A vacuum motor stands upright in a round casing, and its inlet faces the floor of a bag chamber above. I need one piece that centres the motor's upper end, keeps its vibration out of the casing and seals the inlet to that floor.

From the motor's axis and the top of its shroud: the shroud is 108 mm across, with a 2 mm bevel at the edge and an inlet eye of 38. The casing's bore is 115.8 across at the shroud's top and 115.6 at 8 mm below. The chamber's floor lies 11 above the shroud, and its air slots fill a circle of 50 that must stay open. Suction reaches 14 kPa. The motor weighs 1.2 kg and turns at 30,000 rpm; the air round it is warm. Annual quantity 100,000.

Rubber does all three jobs at once. I choose EPDM, which stands long warmth, and press it as one ring between two mould halves.

A skirt reaches 8 mm down round the shroud. It is 4.7 thick in a gap of 3.8, so it grips the shroud and the casing and centres the motor with no hard contact. A 4 mm layer lies on top of the shroud.

From its inner edge a collar rises to the chamber's floor. The bore is 52 at the foot and a little wider at the top, clear of the 50 mm slots. The free height above the shroud is 12.3 in a space of 11, so closing the chamber squeezes it by 1.3. The collar thins from about 5 to 3.7 mm toward the top, where it should yield first.

Suction helps: 14 kPa over a circle of radius 28 lifts the motor with 34 N against its weight of 12, and presses the collar tighter.

The model, in build123d:

```python
"""Motor gasket. Centres the shroud in the casing and seals it to the bag chamber's floor.
The origin lies on the motor's axis, 165 below the top of the shroud; z points up."""

from build123d import *

TOWER_WALL = 3
SEAM_Z = 176
CASING_R = 61
VACUUM_Z = 61
VACUUM_H = 104
VACUUM_R = 54


def outline(points, r=0):
    """A polygon with corners of radius r; a point's third number rounds that corner alone."""
    turn = sum(a[0] * b[1] - a[1] * b[0] for a, b in zip(points, points[1:] + points[:1]))
    with BuildSketch() as sketch:
        Polygon(*[point[:2] for point in (points if turn > 0 else points[::-1])], align=None)
        if r:
            fillet(sketch.vertices(), r)
        for x, y, radius in (point for point in points if len(point) == 3):
            fillet(sketch.vertices().sort_by_distance((x, y, 0))[0], radius)
    return sketch.sketch


def turned(profile, at=(0, 0)):
    """A profile of (r, z) points revolved about an upright axis. Its seam lies at the rear."""
    return revolve(Plane.YZ * outline(profile), Axis.Z, mode=Mode.PRIVATE).moved(Pos(*at))


top, outer = VACUUM_Z + VACUUM_H, CASING_R - TOWER_WALL + 0.35
with BuildPart() as gasket:
    add(turned([(26, top), (VACUUM_R - 0.5, top), (VACUUM_R - 0.35, top - 8), (outer, top - 8), (outer - 0.2, top + 4), (31, top + 4), (30, SEAM_Z + 1.3), (26.3, SEAM_Z + 1.3)]))

result = gasket.part
```
